Each of a satellite's four gyros is built up on the bench and then lowered as one unit onto an equipment deck. This part joins its two uprights and sits on the deck.

- Datum: the point below the wheel's centre; x follows the gimbal's axis.
- The uprights are 20 mm thick and 170 mm wide, centred at x = -205 and 243 mm. Each has two M10 threads in its foot, 60 mm to either side of the axis.
- The deck has four M10 threads at x = -183 and 217 mm, 115 mm to either side, and 22 mm clearance holes under the uprights' threads.
- The gimbal's axis is 225 mm above the uprights' feet. The swinging case reaches 201 mm from it.
- The unit weighs about 80 kg. Launch pulls it off the deck at 4.5 g and shakes it sideways at 2 g.
- Four a year.

The two uprights must stay in line while the unit is carried about, so they share one flat plate. It is 15 mm aluminium 6061-T6, 490 x 260 mm, with its outline cut by laser.

All eight holes are 11 mm, clear for M10. Four take screws up into the uprights, whose heads drop into the deck's clearance holes. The other four hold the plate down from above, outside the uprights, where a key reaches them.

At 4.5 g the unit pulls with 80 x 44 = 3.5 kN, 0.9 kN a screw. Sideways, 1.6 kN at 240 mm height over feet 230 mm apart adds about 0.8 kN a screw. Both are small for M10.

A window of 300 x 160 mm saves 1.9 kg, and leaves 50 mm along the sides and 95 mm under each upright. Its corners are rounded to 30 mm.

CAD program (build123d, mm):

```python
"""Gyro base."""

from build123d import *

CLEAR = {3: 3.4, 4: 4.5, 5: 5.5, 6: 6.6, 8: 9, 10: 11}
CASE_L = 210
SHAFT_END = 290
GYRO_BASE_T = 15
GYRO_BASE_BOLTS = (400, 230)
GYRO_BASE_X = 17
UPRIGHT_T = 20
UPRIGHT_BOLT = 60
GYRO_FLAT = 170
IDLER_X = -195
UPRIGHT_PILOT = 3
DRIVE_UPRIGHT_X = GYRO_FLAT + SHAFT_END - CASE_L + UPRIGHT_PILOT - UPRIGHT_T
DOWN = (Align.CENTER, Align.CENTER, Align.MAX)


def corners(size, z=0, turn=Location()):
    return [Pos(i * size[0] / 2, j * size[1] / 2, z) * turn for i in (-1, 1) for j in (-1, 1)]


def each(frames, places):
    return [frame * place for frame in frames for place in places]


def drill(d, places, depth=None):
    """Holes in the piece being built: right through, or from each place down its z."""
    with Locations(*places):
        if depth:
            Cylinder(d / 2, depth, align=DOWN, mode=Mode.SUBTRACT)
        else:
            Hole(d / 2)


GYRO_FEET = each([Pos(GYRO_BASE_X, 0)], corners(GYRO_BASE_BOLTS))
UPRIGHT_SCREWS = [Pos(x, side * UPRIGHT_BOLT) for x in (IDLER_X - UPRIGHT_T / 2, DRIVE_UPRIGHT_X + UPRIGHT_T / 2) for side in (-1, 1)]

with BuildPart() as base:
    with BuildSketch():
        with Locations((GYRO_BASE_X, 0)):
            RectangleRounded(490, 260, 15)
            RectangleRounded(300, 160, 30, mode=Mode.SUBTRACT)
    extrude(amount=GYRO_BASE_T)
    drill(CLEAR[10], GYRO_FEET + UPRIGHT_SCREWS)

result = base.part
```
